On each of two vertical guide rods, 12 mm in diameter, a carriage must be stopped at both ends of a 235 mm travel by a rubber ring 6 mm thick. The rod is free over 387 mm between two end plates and the carriage takes up 86 mm of it; this part fills the space between each end plate and its rubber ring. Near the lower plate a lead's bush comes within 9.1 mm of the rod's axis. If the drive runs on, it presses with 200 N, at worst on one rod. The same part serves at all four places, which makes 1600 a year, indoors and mostly dry.

The length follows from the rod: 387 − 86 − 235 − 2 × 6 = 54, so 27 at each end. One length serves all four places.

A piece of tube, 16 × 1.5, slips over the rod with 0.5 mm of play all round. Its outside radius of 8 passes the lead's bush by 1 mm; a tube of 18 would leave 0.1 mm, less than its play on the rod. The wall's section is 68 mm², so 200 N on one tube gives 3 MPa, and aluminium 6063-T6 is ample.

It needs no fixing. The rod holds it in line, and the rubber ring, which grips the rod, keeps it against its plate. The only work is a square saw cut at each end, and the length decides where the travel stops.

The part in CadQuery (millimetres):

```python
"""Stop tube."""

import cadquery as cq

LIFT_DOWN = 48
PAD_Z = 86
FOOT_PLATE_T = 12
TOWER_Z = PAD_Z + FOOT_PLATE_T
CARRIAGE_Z = 180
BUSH = (12.12, 14, 12, 20, 1)  # bore, outside, length, flange, its thickness; pressed in, the bore closes to 12.06 (E10)
BUFFER_T = 6
STOP_L = CARRIAGE_Z - LIFT_DOWN - BUSH[4] - BUFFER_T - TOWER_Z
STOP_TUBE = (16, 1.5)
outer = STOP_TUBE[0]
inner = STOP_TUBE[0] - 2 * STOP_TUBE[1]
thickness = STOP_L

result = cq.Workplane("XY").circle(outer / 2).circle(inner / 2).extrude(thickness)
```
